In a soft-serve freezer, mix runs down by its own weight from a hopper into a horizontal freezing barrel, and this part joins the two. Heights are from the barrel's axis. The barrel's bore has a radius of 48 mm and its outside 50.8; blades sweep the bore, so nothing may stand into it. The upper face of the hopper's floor lies at 112.5 mm and must drain completely. From above, a removable feed tube plugs in with a spigot 17.8 mm in diameter and 21 mm long; its O-ring has a 2 mm cord in a groove 15 mm across, and is pushed in by hand at every wash. Barrel and hopper, both stainless, get holes to suit and are welded on. Full, the hopper holds 130 N of mix. Output is 200 machines a year.

The O-ring decides the bore. With 18 mm, the 2 mm cord has 1.5 mm of room and is squeezed by a quarter: tight, yet easy to push in by hand. A 2 mm wall then makes the tube 22 mm outside. Even if it carried the hopper's 130 N alone, its 126 mm² would see only 1 MPa, so the wall is there for welding.

It is stainless 304 like its neighbours, sawn from tube to 64.2 mm. The lower end is cut square and stops at 48.3 mm, just outside the highest point of the bore, so the blades pass it. The upper end is flush with the hopper's floor, and no mix stays behind a rim.

The only other work is a 1 mm chamfer inside the upper end, which leads the O-ring in without cutting it.

The part in FreeCAD (millimetres):

```python
"""Inlet tube. Its lower end is at z = 0, which lies 48.3 above the barrel's axis; INLET_Z is measured from that axis."""

import FreeCAD as App
import Part
from FreeCAD import Vector

END_PLATE = (85, 95, 72)
CASING_T = 1.5
PAD_T = 15
HOPPER_T = 1
INLET_D = 22
INLET_Z = (48.3, END_PLATE[1] + CASING_T + PAD_T + HOPPER_T)

length = INLET_Z[1] - INLET_Z[0]
tube = Part.makeCylinder(INLET_D / 2, length).cut(Part.makeCylinder(INLET_D / 2 - 2, length))
rim = [
    e for e in tube.Edges
    if isinstance(e.Curve, Part.Circle)
    and abs(e.CenterOfMass.z - length) < 1e-3
    and abs(e.Curve.Radius - (INLET_D / 2 - 2)) < 1e-3
]
tube = tube.makeChamfer(1, rim)  # lead-in for the spigot's O-ring

result = tube
Part.show(result)
```
